Two of these on each side of a drone tie a retracting leg's box to a thin cross tube of 25 mm diameter. The tube's axis runs 16 mm below a mounting plate, which is 1.5 mm thick and has two 3.2 mm holes, 15.5 mm either side of the tube. The box's two side plates stand 38 mm apart, centred on the tube, and are to be held 14 mm below its axis. In a hard landing, the more loaded clamp takes 134 N from below and about 8 N m about the tube. The tube must not be drilled, and it is pushed in endways at assembly. We need 1,200 a year.

The tube may not be drilled, so the part grips it: a block of 6061, 38 x 34 x 8 mm, bored to 25 mm and slit on one side.

Two M3 x 25 bolts come down through the mounting plate. They pass clear holes as far as the tube's axis and find thread below it. The one across the 1 mm slit also draws the clamp shut, so no extra screw is needed. At 31 mm apart, they take 8 N m with about 260 N each, which M3 bears easily.

The width of 38 mm sets the side plates' distance, and an M3 thread in each side, 14 mm below the axis, holds them. The 8 mm thickness leaves 2.5 mm of metal on each side of the threads. The thinnest place is 1.4 mm, between a bolt's hole and the bore.

The model, in FreeCAD:

```python
"""Tube clamp, drawn with the tube's axis as z and the mounting plate toward +y. Both bolts hang it from that plate, and the one across the slit draws it shut. The box's side plates are screwed to its sides."""

import FreeCAD as App
import Part
from FreeCAD import Vector

PITCH = {2: 0.4, 2.5: 0.45, 3: 0.5, 4: 0.7, 8: 0.75}
CLEAR = {2: 2.2, 2.5: 2.7, 3: 3.2, 4: 4.3}
M3_DEPTH = 7.5
BOX_WIDTH = 38
CROSS_D = 25
CLAMP_T = 8
CLAMP_UP = 16
CLAMP_DOWN = 18
CLAMP_SLIT = 1
CLAMP_BOLT_Y, CLAMP_THREAD, CLAMP_SCREW_DOWN = 15.5, 8.5, 14


def half_section(points):
    """A face of (radius, z) for a revolve about z."""
    corners = [Vector(r, 0, z) for r, z in points]
    return Part.Face(Part.makePolygon(corners + corners[:1]))


def tapped(d, depth):
    """What drill and tap take out of a blind hole, from z = 0 down."""
    core, end = (d - PITCH[d]) / 2, depth + 2 * PITCH[d]
    section = half_section([(0, 0), (d / 2, 0), (d / 2, -depth), (core, -depth), (core, -end), (0, -end - 0.6 * core)])
    return section.revolve(Vector(0, 0, 0), Vector(0, 0, 1), 360)


def at(point, z=(0, 0, 1)):
    """A place whose z axis points that way."""
    return App.Placement(Vector(*point), App.Rotation(Vector(0, 0, 1), Vector(*z)))


clamp = Part.makeBox(BOX_WIDTH, CLAMP_UP + CLAMP_DOWN, CLAMP_T, Vector(-BOX_WIDTH / 2, -CLAMP_DOWN, 0))
clamp = clamp.cut(Part.makeCylinder(CROSS_D / 2, CLAMP_T))
clamp = clamp.cut(Part.makeBox(BOX_WIDTH, CLAMP_SLIT, CLAMP_T, Vector(0, -CLAMP_SLIT / 2, 0)))
for s in (1, -1):
    bolt = at((s * CLAMP_BOLT_Y, CLAMP_UP, CLAMP_T / 2), (0, 1, 0))
    clamp = clamp.cut(tapped(3, CLAMP_UP + CLAMP_THREAD).transformed(bolt.toMatrix()))
    clamp = clamp.cut(Part.makeCylinder(CLEAR[3] / 2, CLAMP_UP, Vector(s * CLAMP_BOLT_Y, 0, CLAMP_T / 2), Vector(0, 1, 0)))
    screw = at((s * BOX_WIDTH / 2, -CLAMP_SCREW_DOWN, CLAMP_T / 2), (s, 0, 0))
    clamp = clamp.cut(tapped(3, M3_DEPTH).transformed(screw.toMatrix()))

result = clamp
Part.show(result)
```
